Please design the lid that closes a small worm gearbox and clamps its motor. 50,000 a year.

It meets the gearbox shell on a flat joint. Millimetres from the drive axle: x along the motor, y across, depth from the joint into your part.

- Motor: can 27.7 across, axis in the joint at y 14.75, front face at x −20. The shell supports 13 mm of the can. On the face sit a 1 mm plate and two screw heads, which reach x −16.9 and on your side stay within the can's outline.
- Worm: shank 7 and thread 8 across, on the same axis. Ball bearing, 7 by 3, at x 8.5 to 11.5; its outer ring is 5.7 inside. Thrust is about 20 N, either way. The worm ends at x 13.2.
- Worm wheel: 23.5 across, depth 3; its hub ends at depth 1.3.
- Axle: fixed 3 mm pin that ends at depth 5.
- Shell bosses for 2.2 mm tapping screws: (−26.5, 32.95), (−26.5, −3.45), (12.4, 23.35).

It must keep the grease in.

The lid holds half of every seat on the motor's axis, so it must keep its shape under a steady clamp and in grease. I choose moulded acetal. All seats open at the joint, so the mould needs no slides.

A hood with a 1.7 mm wall grips the can over almost 13 mm. The bearing lies in a half seat 3.05 mm long, between shoulders with a 5.8 mm bore. These touch only the outer ring, so the thrust passes into the lid in both directions while the inner ring turns free.

The gear room is 4.5 mm deep, which leaves 1.5 mm beyond the wheel. From its floor a 6.4 mm boss rises round the axle pin and holds it over 3.5 mm. The boss ends 0.2 mm short of the wheel's hub, so it also limits the wheel's end play. Three ears, 2 mm thick and tied in by short webs, take the screws.

The worm's 7 mm shank leaves toward the motor through a 7.4 mm bore, 1.9 mm long. The gap of 0.2 mm all round lets the shank turn free and holds a stiff grease, NLGI 2; an 8 mm bore would stand open by 0.5 mm. Half of this bore lies in the shell, so I ask the shell's designer to make it 7.4 mm there too, instead of 8 mm.

The gear room's far rim lies 28 mm outside the line of the nearest two screws, so a plain joint would have nothing to press or seal it there. At assembly a thin bead of grease-proof sealant therefore goes on the lid's 1.9 mm rim, round the gear room, the worm and the bearing, and ends on either side of the shank's bore. I choose a non-setting sealant, because little bonds to acetal. The rim is pressed down while the screws are driven, so that the sealant spreads to a film and doesn't hold the lid off the motor and the bearing.

The part in FreeCAD (millimetres):

```python
"""Left motor cover.

x and y run from the drive axle. The piece is built with its joint at z = 67 and then mirrored,
so that in the result the joint lies at z = -67 and depth runs toward +z.
At assembly the joint gets a thin bead of non-setting sealant round the gear room, the worm and the bearing.
"""

import math
import FreeCAD as App
import Part
from FreeCAD import Vector

WALL = 2
DRAFT = 1
FINE_DRAFT = 0.6
BOSS = 6
SMALL_CLEAR = 2.4
SMALL_BOSS = 4.6
PLAY = 0.2  # running clearance between mouldings
MODULE = 0.5
WHEEL_TEETH = 45
WORM_D = 7
WORM_SHANK = 7
WORM_X = (-17.5, 13.2)
BEARING_D, BEARING_W, BEARING_X, BEARING_SHOULDERS = 7, 3, 8.5, (4.2, 5.8)  # ball bearing 683, which takes the worm's thrust both ways
NOSE_END = 15.4
WORM_Y, WORM_Z = (MODULE * WHEEL_TEETH + WORM_D) / 2, 67  # the motor cover parts from its shell here
WHEEL_HUB_Z = 65.7
AXLE_D = 3
AXLE_END = 107
DRIVE_AXLE = 45
LID_Z = 60.8
SHELL_WALL = 1.9
GEARBOX_R, CHAMBER_R, TROUGH_W, TROUGH_END = 15.8, 13.9, 10, 7
LID_SCREWS = [(-26.5, WORM_Y + 18.2), (-26.5, WORM_Y - 18.2), (12.4, WORM_Y + 8.6)]
MOTOR_D = 27.7
MOTOR_X, CRADLE_L, CRADLE_FRONT = -20, 13, 5.4  # the motor's face, and how far its cradle reaches behind and before it

ORIGIN = [(0, 0)]


def slope(angle):
    return math.tan(math.radians(angle))


def rounds(points, d, z0, z1):
    """Cylinders at the points, d across, between z0 and z1."""
    return [Part.makeCylinder(d / 2, abs(z1 - z0), Vector(x, y, min(z0, z1))) for x, y in points]


def cone(r, z0, z1, draft):
    """A round solid on the drive axle: radius r at z0, narrowing down to z1 by the draft."""
    length = z0 - z1
    solid = Part.makeCone(r - length * slope(draft), r, length, Vector(0, 0, z1))
    # the seam goes toward the worm, where the trough takes it away
    return solid.rotated(Vector(0, 0, 0), Vector(0, 0, 1), 90)


def tapered(span, z0, z1, draft=0):
    """The rectangle (x0, x1, y0, y1) sunk from z0 to z1, narrowing by the draft."""
    x0, x1, y0, y1 = span
    depth = z0 - z1
    inset = depth * slope(draft)
    # the wedge narrows along its own y, which is then turned to -z
    wedge = Part.makeWedge(x0, 0, y0, y0 + inset, x0 + inset,
                           x1, depth, y1, y1 - inset, x1 - inset)
    wedge.Placement = App.Placement(Vector(0, 0, z0), App.Rotation(Vector(1, 0, 0), -90))
    return wedge


def gearbox():
    solids = [cone(GEARBOX_R, WORM_Z, LID_Z, DRAFT)]
    for end, width in ((TROUGH_END + SHELL_WALL, TROUGH_W), (NOSE_END, BEARING_D)):
        span = (MOTOR_X, end, WORM_Y - width / 2 - SHELL_WALL, WORM_Y + width / 2 + SHELL_WALL)
        solids.append(tapered(span, WORM_Z, LID_Z, DRAFT))
    return solids


def cradle_outline(grow=0):
    half = MOTOR_D / 2 + SHELL_WALL + grow
    return (MOTOR_X - CRADLE_L - grow, MOTOR_X + CRADLE_FRONT + grow, WORM_Y - half, WORM_Y + half)


def trough_outline():
    return (MOTOR_X + CRADLE_FRONT, TROUGH_END, WORM_Y - TROUGH_W / 2, WORM_Y + TROUGH_W / 2)


def along_worm(d, x0, x1):
    return Part.makeCylinder(d / 2, x1 - x0, Vector(x0, WORM_Y, WORM_Z), Vector(1, 0, 0))


def split_seats():
    """Seats that shell and cover share: the worm's shank, with a gap that holds the grease, and its bearing between two shoulders."""
    return [along_worm(WORM_SHANK + 2 * PLAY, MOTOR_X, MOTOR_X + CRADLE_FRONT + 0.8),
            along_worm(BEARING_SHOULDERS[1], TROUGH_END - 1, WORM_X[1] + 0.5),
            along_worm(BEARING_D, BEARING_X, BEARING_X + BEARING_W + 0.05)]


def ear_webs():
    (x0, y0), (x1, y1), (x2, y2) = LID_SCREWS
    return [(x0 - 1.5, x0 + 1.5, y0 - 3.6, y0 - 1.3), (x1 - 1.5, x1 + 1.5, y1 + 1.3, y1 + 3.6), (x2 - 1.5, x2 + 1.5, y2 - 3.6, y2 - 1.3)]


def motor_hood():
    """The motor cover's outside."""
    hood = tapered(cradle_outline(-0.15), WORM_Z, WORM_Z - MOTOR_D, FINE_DRAFT)
    hood = hood.common(along_worm(MOTOR_D + 2 * SHELL_WALL - 0.4, MOTOR_X - CRADLE_L - 1, 0))
    return hood.fuse(gearbox()).removeSplitter()


def make_motor_cover():
    floor, deep = LID_Z + 1.7, WORM_Z - MOTOR_D
    ears = [tapered(web, WORM_Z, WORM_Z - WALL) for web in ear_webs()]
    ears += rounds(LID_SCREWS, SMALL_BOSS, WORM_Z, WORM_Z - WALL)
    cover = motor_hood().fuse(ears).removeSplitter()
    cover = cover.cut(rounds(LID_SCREWS, SMALL_CLEAR, WORM_Z - WALL, WORM_Z))
    chamber = cone(CHAMBER_R, WORM_Z, floor, DRAFT)
    trough = tapered(trough_outline(), WORM_Z, floor, DRAFT)
    cover = cover.cut(chamber.fuse(trough).removeSplitter())
    seat = tapered((MOTOR_X - CRADLE_L - 1, MOTOR_X + CRADLE_FRONT - SHELL_WALL, WORM_Y - MOTOR_D, WORM_Y + MOTOR_D), WORM_Z, deep, FINE_DRAFT)
    cover = cover.cut(seat.common(along_worm(MOTOR_D, MOTOR_X - CRADLE_L - 2, 0)))
    for shared in split_seats():
        cover = cover.cut(shared)
    cover = cover.fuse(rounds(ORIGIN, BOSS + 0.4, floor, WHEEL_HUB_Z - PLAY)).removeSplitter()
    cover = cover.cut(rounds(ORIGIN, AXLE_D, WHEEL_HUB_Z, AXLE_END - DRIVE_AXLE))
    return cover.removeSplitter()


piece = make_motor_cover()

result = piece.mirror(Vector(0, 0, 0), Vector(0, 0, 1))
Part.show(result)
```
